- Covers a green signal lamp under a drone's motor pod, and must be seen from the ground and the side.
- Datum: centre of the lamp board, on the pod's flat underside; x along the arm, outboard positive; depth downward.
- Board: 37 x 23 mm, corners 5 mm, 1.6 mm thick, lying on the pod. The lens has to hold it down.
- Two M3 threads in the pod at x = −5.5, y = ±6, 5 mm deep; the board has matching holes.
- A round flange begins at x = 24.5.
- Spray mist, rain, grit and strong sun; crops brush past.
- 800 a year are needed.

It must pass light, take knocks and be made 800 times a year: that points to polycarbonate from a small injection mould. Strong sun calls for a UV-stabilised grade. Solvents in some crop sprays craze polycarbonate under stress, so a screwed-down sample still has to stand the sprays in use before the grade is settled.

The lens is a cup 42 x 28 mm with a 1.6 mm wall, and reaches 13 mm below the pod. Its rim runs round the board, 0.3 mm clear of the pod, and ends 3.5 mm short of the flange. The sides have 5 degrees of draft and the lower edge is rounded 3.5 mm, so crops slide off and light leaves sideways too.

Two hollow bosses reach up to the board's face and press it against the pod, so board and lens share the same two screws. The screw heads sink into the bosses and bear 4 mm from the pod, on a 2.4 mm floor. An M3 x 8 screw then enters the pod by 4 mm. The bosses taper in and out, and everything leaves the mould in one straight pull without slides.

Rim and bosses can't both bear on their seats, since a 1.6 mm board may be 0.16 mm thicker or thinner. The rim therefore stops 0.3 mm short of the pod, so that the bosses always reach the board: the gap is 0.14 mm with the thinnest board and 0.46 mm with the thickest. A gap of 0.2 mm would leave only 0.04 mm with the thinnest, and the moulding itself may vary by as much.

Left open at its rim and screws, the cup would let spray and rain in and hold them against the board. At assembly a bead of alkoxy-cure silicone fills the gap round the rim, and a dab goes under each screw head.

CAD program (OpenSCAD, mm):

```openscad
// Lamp lens, drawn upside down: z = 0 is the pod's underside, and z grows toward the ground.
//
// A cup whose rim is bedded in silicone, just clear of the pod; two hollow bosses press the lamp board against the pod.
// x = 0 is the board's centre, but LENS_U and LENS_SCREWS count along the arm from the motor's axis.

$fn = 96;
eps = 0.01;

CLEAR_3 = 3.4;
LENS = [42, 28, 13];
LENS_U = -41;
LENS_T = 1.6;
LENS_R = 7;
LENS_SCREWS = [for (v = [-6, 6]) [-46.5, v]];
LAMP_BOARD_T = 1.6;
LENS_GAP = 0.3;  // between rim and pod, for the silicone; the bosses reach even a thin board
TAPER = 5;

// A corner's half section: tapered wall, rounded into the flat top.
module corner_profile(r, h, fillet_r) {
    zc = h - fillet_r;
    xc = r - zc * tan(TAPER) - fillet_r / cos(TAPER);
    steps = 24;
    polygon(concat(
        [[0, 0], [r, 0]],
        [for (i = [0:steps])
            let (a = TAPER + (90 - TAPER) * i / steps)
            [xc + fillet_r * cos(a), zc + fillet_r * sin(a)]],
        [[0, h]]
    ));
}

module lens_body(inset) {
    hull()
        for (x = [-1, 1], y = [-1, 1])
            translate([x * (LENS[0] / 2 - LENS_R), y * (LENS[1] / 2 - LENS_R), 0])
                rotate_extrude()
                    corner_profile(LENS_R - inset, LENS[2] - inset, 3.5 - inset);
}

LENS_BOSSES = [for (s = LENS_SCREWS) [s[0] - LENS_U, s[1]]];
LENS_SEAT = 4;

module lens() {
    difference() {
        union() {
            difference() {
                lens_body(0);
                lens_body(LENS_T);
                translate([-LENS[0], -LENS[1], -1])
                    cube([2 * LENS[0], 2 * LENS[1], 1 + LENS_GAP]);
            }
            for (p = LENS_BOSSES)
                translate([p[0], p[1], LAMP_BOARD_T])
                    cylinder(h = LENS[2] - LAMP_BOARD_T - 1, r1 = 4.1, r2 = 4.4);
        }
        for (p = LENS_BOSSES)
            translate([p[0], p[1], 0]) {
                translate([0, 0, LENS_SEAT])
                    cylinder(h = LENS[2] - LENS_SEAT + eps, r1 = 2.9, r2 = 3.1);
                cylinder(h = LENS[2] + 1, d = CLEAR_3);
            }
    }
}

lens();
```
